- Blade that a servo swings down into damp sand to make one mark, and up again.
- Servo shaft: level, 40 mm above the sand. The mark should be 10 mm deep with the blade upright.
- Horn on the shaft: single arm, 2 mm thick, 8.4 mm round at the hub and 4.2 mm round at the tip, 17 mm between their centres. The blade fits over its outer face and takes its torque from it.
- One M3 x 8 screw on the shaft's axis holds blade and horn; the thread in the shaft starts 1.2 mm below the horn's outer face.
- Sand drag: 10 N at the tip, in the plane of the swing.
- It wears, so it should be quick to replace.
- One a year, plus spares.

Pivot height plus depth gives a length of 50 mm, and 10 N at the tip is 0.5 N m at the shaft. One screw can't be trusted with that by friction, so the horn's arm sits in a 2 mm deep pocket of its own shape, with 0.3 mm of clearance. The screw only holds the blade on.

The outline tapers from 18 mm round at the hub to 8 mm at the tip. The bending stress then stays near 2 N/mm² along most of the length, far below what PETG bears. At 5 mm thick, the blade leaves 3 mm under the screw head, and the M3 x 8 still gets about 4 mm of thread. The outer face has a 2 mm bevel all round.

It is printed flat and solid, so the drag runs along the layers and can't peel them apart. A worn one is reprinted and changed with one screw.

CAD program (build123d, mm):

```python
"""Stylus."""

import math
from build123d import *

ON_BASE = (Align.CENTER, Align.CENTER, Align.MIN)
CLEAR = {2.2: 2.6, 2.9: 3.4, 3: 3.4, 5: 5.5, 8: 8.2}
HORN_HUB_D = 8.4
HORN_TIP_D = 4.2
HORN_REACH = 17
HORN_T = 2
STYLUS_L, STYLUS_T, STYLUS_HUB_D, STYLUS_TIP_D, STYLUS_BEVEL = 50, 5, 18, 8, 2


def tapered_arm(hub_d, tip_d, reach):
    """Two circles along x, joined by their tangents."""
    lean = math.asin((hub_d - tip_d) / 2 / reach)
    s, c = math.sin(lean) / 2, math.cos(lean) / 2
    with BuildSketch(mode=Mode.PRIVATE) as arm:
        with BuildLine():
            ThreePointArc((hub_d * s, hub_d * c), (-hub_d / 2, 0), (hub_d * s, -hub_d * c))
            Line((hub_d * s, -hub_d * c), (reach + tip_d * s, -tip_d * c))
            ThreePointArc((reach + tip_d * s, -tip_d * c), (reach + tip_d / 2, 0), (reach + tip_d * s, tip_d * c))
            Line((reach + tip_d * s, tip_d * c), (hub_d * s, hub_d * c))
        make_face()
    return arm.sketch


with BuildPart() as stylus:
    extrude(tapered_arm(STYLUS_HUB_D, STYLUS_TIP_D, STYLUS_L - STYLUS_TIP_D / 2), amount=STYLUS_T)
    chamfer(stylus.edges().group_by(Axis.Z)[-1], STYLUS_BEVEL)
    # the horn's arm keys into this pocket
    extrude(tapered_arm(HORN_HUB_D + 0.3, HORN_TIP_D + 0.3, HORN_REACH), amount=HORN_T, mode=Mode.SUBTRACT)
    Cylinder(CLEAR[3] / 2, STYLUS_T, align=ON_BASE, mode=Mode.SUBTRACT)

result = stylus.part
```
